- Job: close the hole at each end of a steel pin in a prosthetic knee, so that grit stays out of the pin's plain bearing.
- Seat: a round recess in an aluminium head, 12.0 mm in diameter and 2.0 mm deep. The pin's hole opens in its floor, 10.8 mm wide at the mouth, and leaves a ledge 0.6 mm wide all round. The pin's end stops 1 mm below the recess floor.
- The pin has its own lock and puts no load on the closure.
- Nothing may stand above the head's side, because the head turns next to the frame.
- It goes in by hand, without screws or adhesive, and can be prised out when the pin is serviced.
- Surroundings: dust, sweat, rain, -10 to 60 °C.
- Needed: 8,000 a year.

With no load to carry, the closure only has to grip its recess and seal. An elastic plug does both, so this is a plain disc of injection-moulded TPU.

It is 12.4 mm across in a 12.0 mm recess. That squeezes the diameter by about 3%, which presses the rim against the metal all round and still lets a thumb push it home. A 0.4 mm chamfer on the inner edge brings the leading face down to 11.6 mm, so the disc centres itself before it begins to tighten.

The disc is 1.8 mm thick, 0.2 mm less than the recess is deep. TPU keeps its volume, so the squeeze from 12.4 to 12.0 mm thickens it by (12.4 / 12.0)² = 1.07. A disc 2 mm thick would grow to about 2.14 mm and stand 0.14 mm above the head's side; 1.8 mm becomes 1.92 mm and leaves nothing for the frame to catch. Its flat back rests on the recess floor, clear of the pin's end. For service a pointed tool lifts it by the edge.

The model, in build123d:

```python
"""Pin cap."""

import math
from collections import namedtuple
from build123d import *

PIN_CAP_D = 12
PIN_CAP_H = 2  # depth of the recess
PIN_CAP_T = 1.8  # the recess squeezes it to 1.92, still under the head's side at z = 0
Chamfered = namedtuple("Chamfered", "r z size")
Arc = namedtuple("Arc", "r z radius")  # reached on an arc; a positive radius bulges to the right of the way
C = Chamfered


def resolved(profile):
    """A turned profile as (r, z, radius) points, with its chamfers drawn out."""
    out = []
    for k, p in enumerate(profile):
        if isinstance(p, Chamfered):
            for q in (profile[k - 1], profile[(k + 1) % len(profile)]):
                share = p.size / math.dist(p[:2], q[:2])
                out.append((p.r + (q[0] - p.r) * share, p.z + (q[1] - p.z) * share, 0))
        else:
            out.append((*p[:2], p.radius if isinstance(p, Arc) else 0))
    return out


def half_section(profile, plane=Plane.XZ):
    points = resolved(profile)
    with BuildSketch(plane) as section:
        with BuildLine():
            for a, b in zip(points, points[1:] + points[:1]):
                if b[2]:
                    RadiusArc(a[:2], b[:2], -b[2])
                else:
                    Line(a[:2], b[:2])
        make_face()
    return section.sketch


with BuildPart() as cap:
    revolve(half_section([(0, -PIN_CAP_H), C(PIN_CAP_D / 2 + 0.2, -PIN_CAP_H, 0.4), (PIN_CAP_D / 2 + 0.2, PIN_CAP_T - PIN_CAP_H), (0, PIN_CAP_T - PIN_CAP_H)]), Axis.Z)

result = cap.part
```
